Between a strain wave reducer and a robot's tool flange, one rotating part per wrist, 1,500 a year, carries 210 N m of torque and 310 N m of tilting moment at peak. From its joint with the tool flange, toward the reducer: the flange has a 63 mm bore, twelve M5 screws on a 78 mm circle in three groups of four, and a 5 mm dowel on the same circle; the fixed housing's nose begins at 11 mm and has a 3 mm notch in its rim, which marks the axis's zero; a seal for a 60 mm shaft lies at 11 to 19 mm; a bearing ring, 50 mm in bore, at 21 to 34 mm; and the reducer's cup, with a 26 mm bore from 40.2 to 47 mm, is held through a clamp plate by eight M6 screws and two 5 mm spring pins on a 40 mm circle. Coolant reaches the flange end.

Everything here must run on one axis, so the hub is a single turned piece of 42CrMo4. The bearing seat and seal track are ground, the track is induction-hardened under the lip, and nickel plating protects the exposed end.

The disc is 90 mm across and 10 mm thick, which leaves 3.5 mm outside the M5 threads and 1 mm to the housing's nose. A 62.96 mm spigot, 3 mm long, centres the tool flange. The 60 mm land steps down to the 50.01 mm seat and forms the bearing's shoulder. The seat ends 0.08 mm below the ring's face, so the plate clamps the ring.

A 25.96 mm pilot centres the cup. The M6 threads keep 2 mm of wall under the bearing seat. The screws hold 8 × 14 kN × 0.1 × 20 mm = 224 N m, little above the peak; the pins, reamed 7 mm deep, back them up.

CAD program (CadQuery, mm):

```python
"""Output hub. z = 0 is the wrist's centre: the joint with the tool flange lies at z = -123, and +z points toward the reducer."""

import math
import cadquery as cq

LEAD_IN = 0.5
SLIP = 0.04
BALL_SEAT = 0.01
CLAMP_GAP = 0.08
PIN_GRIP = 0.02
PILOT_OVER = 0.6  # a drill goes so much deeper than the reamer
METRIC = {3: (0.5, 2.5, 3.4, 5.5, 2.5), 4: (0.7, 3.3, 4.5, 7, 3), 5: (0.8, 4.2, 5.5, 8.5, 4), 6: (1, 5, 6.6, 10, 5), 8: (1.25, 6.8, 9, 13, 6)}


def circle(radius, angles, centre=(0, 0)):
    return [(centre[0] + radius * math.cos(math.radians(a)), centre[1] + radius * math.sin(math.radians(a))) for a in angles]


OUTPUT_BEARING = (50, 80, 13)
OUTPUT_SEAL = (60, 75, 8)
MARK_D = 3  # notch in the disc's rim, in line with the housing's at the axis's zero
PITCH_D = 81.28
CUP_Z = -82.8
CUP_WALL = 0.012 * PITCH_D
CUP_BORE = 26
CUP_BOSS_T = 7 * CUP_WALL
CUP_CIRCLE = 20
CUP_TAP = (6, 10.5)
CUP_PIN_SIZE = (5, 20)
CUP_SCREWS, CUP_PINS = circle(CUP_CIRCLE, range(0, 360, 45)), circle(CUP_CIRCLE, (22.5, 202.5))
OUTPUT_BEARING_Z = -102
OUTPUT_BEARING_TOP = OUTPUT_BEARING_Z + OUTPUT_BEARING[2]
HUB_DISC_D = 90
HUB_DISC_Z = -113
FLANGE_Z = -135
FLANGE_T = 12
FLANGE_BORE = 63
FLANGE_SPIGOT_L = 3
FLANGE_SCREWS = circle(39, [group + k for group in (60, 180, 300) for k in (-24, -8, 8, 24)])
FLANGE_PIN, FLANGE_PIN_SIZE, FLANGE_PIN_DEPTH = circle(39, [0]), (5, 12), 6.5


def cylinder(d, bottom, top):
    return cq.Workplane("XY", origin=(0, 0, bottom)).circle(d / 2).extrude(top - bottom)


def sink(plane, places, tool):
    """The tool's hollow at each place on the plane."""
    return cq.Workplane(plane).pushPoints(places).eachpoint(lambda loc: tool.moved(loc), True)


def stepped(d, depth, pilot, floor):
    """A hole of diameter d, with its pilot drilled on to the floor and a drill point below."""
    return (
        cq.Workplane("XZ")
        .polyline([(0, 1), (d / 2, 1), (d / 2, -depth), (pilot / 2, -depth), (pilot / 2, -floor), (0, -floor - 0.3 * pilot)])
        .close()
        .revolve(360, (0, 0, 0), (0, 1, 0))
        .val()
    )


def tapped(size, depth):
    pitch, core = METRIC[size][:2]
    return stepped(size, depth, core, depth + 2 * pitch)


def reamed(d, depth):
    return stepped(d, depth, round(d) - 0.2, depth + PILOT_OVER)


HUB_TOP, HUB_FACE = OUTPUT_BEARING_TOP - CLAMP_GAP, FLANGE_Z + FLANGE_T
CUP_PIN_TOP = CUP_Z + CUP_BOSS_T - 0.2
CUP_PIN_Z = CUP_PIN_TOP - CUP_PIN_SIZE[1]

seat, land, pilot, spigot = OUTPUT_BEARING[0] + BALL_SEAT, OUTPUT_SEAL[0], CUP_BORE - SLIP, FLANGE_BORE - SLIP
tip, end = CUP_Z + CUP_BOSS_T - 1, HUB_FACE - FLANGE_SPIGOT_L

hub = (
    cylinder(HUB_DISC_D, HUB_FACE, HUB_DISC_Z).faces("|Z").edges().chamfer(LEAD_IN)
    .union(cylinder(spigot, end, HUB_FACE).faces("<Z").edges().chamfer(LEAD_IN))
    .union(cylinder(land, HUB_DISC_Z, OUTPUT_BEARING_Z).faces(">Z").edges().chamfer(1))
    .union(cylinder(seat, OUTPUT_BEARING_Z, HUB_TOP).faces(">Z").edges().chamfer(LEAD_IN))
    .union(cylinder(pilot, HUB_TOP, tip).faces(">Z").edges().chamfer(LEAD_IN))
)

top = cq.Plane(origin=(0, 0, HUB_TOP), xDir=(1, 0, 0), normal=(0, 0, 1))
from_below = cq.Plane(origin=(0, 0, HUB_FACE), xDir=(1, 0, 0), normal=(0, 0, -1))

hub = (
    hub.cut(sink(top, CUP_SCREWS, tapped(*CUP_TAP)))
    .cut(sink(top, CUP_PINS, reamed(CUP_PIN_SIZE[0], HUB_TOP - CUP_PIN_Z)))
    .cut(cylinder(MARK_D, HUB_FACE, HUB_DISC_Z).translate((0, HUB_DISC_D / 2, 0)))
    .cut(cq.Workplane("XY", origin=(0, 0, HUB_FACE)).pushPoints(FLANGE_SCREWS).circle(5 / 2).extrude(HUB_DISC_Z - HUB_FACE))
    .cut(sink(from_below, FLANGE_PIN, reamed(FLANGE_PIN_SIZE[0] - PIN_GRIP, FLANGE_PIN_DEPTH)))
)

result = hub
```
